Along one side of a welding robot's forearm a toothed belt drives the wrist, close to the arc, and needs a closed cover against spatter and knocks. Measured along and across the forearm from the wrist axis, the large pulley, 63 mm over its belt, is at (0, 0) and the small one, Ø20.4 over its flanges, at (−307, 36). The highest point is the small pulley's shaft end, 14 mm above the flat joint face. M4 threads in that face are at (41, 0), (−151, 50), (−303, 63.5), (−439, 34), (−418, −49), (−302, −38) and (−150, −29). The face, which the cover must close out to its edge, runs from −450 to 47 along the forearm and is about 130 mm across at its widest and 94 mm at the wrist. The forearm reaches between clamps, so the cover may stand out 25 mm at most. 300 are needed each year.

Spatter rules out a plastic cover, and a shape that tapers and rounds off over half a metre would need a press tool in sheet. At 300 a year a sand casting in A356 is the better fit, with only one face to mill.

The cover stands 20 mm out. With 4 mm of wall over the top, the room inside is 16 mm high and leaves 2 mm above the small pulley's shaft. The sides slope inward in steps, so clamps and hoses slide off, and they also draw from the sand. At the joint the rim is about 6 mm wide.

Seven bosses, Ø13 and more, stand inside the room at the given threads. The screw heads are sunk in Ø8 counterbores with 6 mm of metal under them, so nothing projects from the outside.

CAD program (FreeCAD, mm):

```python
"""J6 cover. x runs along the forearm and z across it; the wrist axis is at x = 700, z = 0, the joint face at y = 60, and the cover stands out toward +y."""

import math
import FreeCAD as App
import Part
from FreeCAD import Vector

FOREARM_LENGTH = 700  # from the origin along the forearm to the wrist axis
STOCK = 3  # sets how far a facing cut reaches; the joint face itself is cast with 2 to mill off
CLEAR = {4: 4.5}
FAR = Vector(0, 1, 0)


def outline(corners, level):
    """A flat outline through corners (x, z, radius)."""
    arcs = []
    for before, (x, z, r), after in zip([corners[-1], *corners], corners, [*corners[1:], corners[0]]):
        p = Vector(x, level, z)
        a = Vector(x - before[0], 0, z - before[1]).normalize()
        b = Vector(after[0] - x, 0, after[1] - z).normalize()
        half = a.getAngle(b) / 2
        reach = r * math.tan(half)
        inward = (b - a).normalize()
        arcs.append((p - a * reach, p + inward * (r / math.cos(half) - r), p + b * reach))
    edges = []
    for arc, following in zip(arcs, [*arcs[1:], arcs[0]]):
        edges.append(Part.Arc(*arc).toShape())
        edges.append(Part.LineSegment(arc[2], following[0]).toShape())
    return Part.Wire(edges)


def rods(d, start, end, spots):
    return [Part.makeCylinder(d / 2, end - start, Vector(x, start, z), FAR) for x, z in spots]


FORE_HALF = 60
COVER_FACE = 80
EAR_R = 47
NOSE = FOREARM_LENGTH + EAR_R
FORE_EDGE = [(250, 32, 6), (261, 47, 15), (301, 71, 30), (390, 71, 400), (645, EAR_R, 600), (NOSE, EAR_R, 46), (NOSE, -EAR_R, 46), (665, -EAR_R, 300), (520, -33, 500), (300, -59, 60), (268, -54, 10)]
COVER_SHOULDER = [(260, 31, 6), (269, 43, 15), (309, 66, 30), (392, 65, 400), (645, 43, 600), (NOSE - 3, 43, 42), (NOSE - 3, -44, 42), (665, -44, 300), (520, -30, 500), (305, -56, 60), (274, -51, 10)]
COVER_CROWN = [(283, 26, 6), (290, 36, 15), (322, 56, 30), (400, 53, 400), (640, 35, 600), (NOSE - 9, 35, 34), (NOSE - 9, -35, 34), (675, -35, 60), (560, 1, 300), (430, -15, 200), (297, -6, 8)]
EDGE_SCREWS = [(261, 34), (397, 63.5), (549, 50), (550, -29), (398, -38), (282, -49)]
COVER_SCREWS = [*EDGE_SCREWS, (FOREARM_LENGTH + 41, 0)]
COVER_SEAT, CAST_WALL, COVER_STEPS = 66, 4, (73, 77)
COVER_PARTING = FORE_HALF - 2


def grown(corners, amount):
    """An outline, clockwise in x and z, moved outward by amount."""
    out = []
    for before, (x, z, r), after in zip([corners[-1], *corners], corners, [*corners[1:], corners[0]]):
        a = Vector(x - before[0], z - before[1], 0).normalize()
        b = Vector(after[0] - x, after[1] - z, 0).normalize()
        shift = Vector(-a.y - b.y, a.x + b.x, 0) * (amount / (1 + a.dot(b)))
        out.append((x + shift.x, z + shift.y, max(r - amount * math.copysign(1, a.cross(b).z), 1)))
    return out


def cover_cuts():
    # joint face
    facing = Part.makeBox(NOSE + 10 - 240, STOCK + 3, 160, Vector(240, FORE_HALF - STOCK - 3, -80))
    # screw holes
    holes = rods(CLEAR[4], FORE_HALF, FORE_HALF + 12, COVER_SCREWS)
    # screw seats
    seats = rods(8, COVER_SEAT, COVER_FACE, COVER_SCREWS)
    return [facing, *holes, *seats]


def cover_loft(*levels):
    return Part.makeLoft([outline(corners, y) for corners, y in levels], True, True)


def cover_skin():
    wall, middle = COVER_STEPS
    return cover_loft((grown(FORE_EDGE, (wall - COVER_PARTING) / 40), COVER_PARTING), (FORE_EDGE, wall), (COVER_SHOULDER, middle), (COVER_CROWN, COVER_FACE))


def cover_core():
    """The room for a belt, open toward the forearm."""
    core = cover_loft((grown(FORE_EDGE, -CAST_WALL - 1.5), COVER_PARTING), (grown(COVER_SHOULDER, -CAST_WALL - 1), min(COVER_STEPS[1] - 3, 72)), (grown(COVER_CROWN, -1), COVER_FACE - CAST_WALL))
    start = COVER_PARTING - 1
    for x, z in COVER_SCREWS:
        core = core.cut(Part.makeCone(13 / 2, 15 / 2, COVER_FACE - start, Vector(x, start, z), FAR))
    return core


skin = cover_skin()
cores = cover_core()
cuts = cover_cuts()

part = skin.cut(cores)
for tool in cuts:
    part = part.cut(tool)

result = part.removeSplitter()
Part.show(result)
```
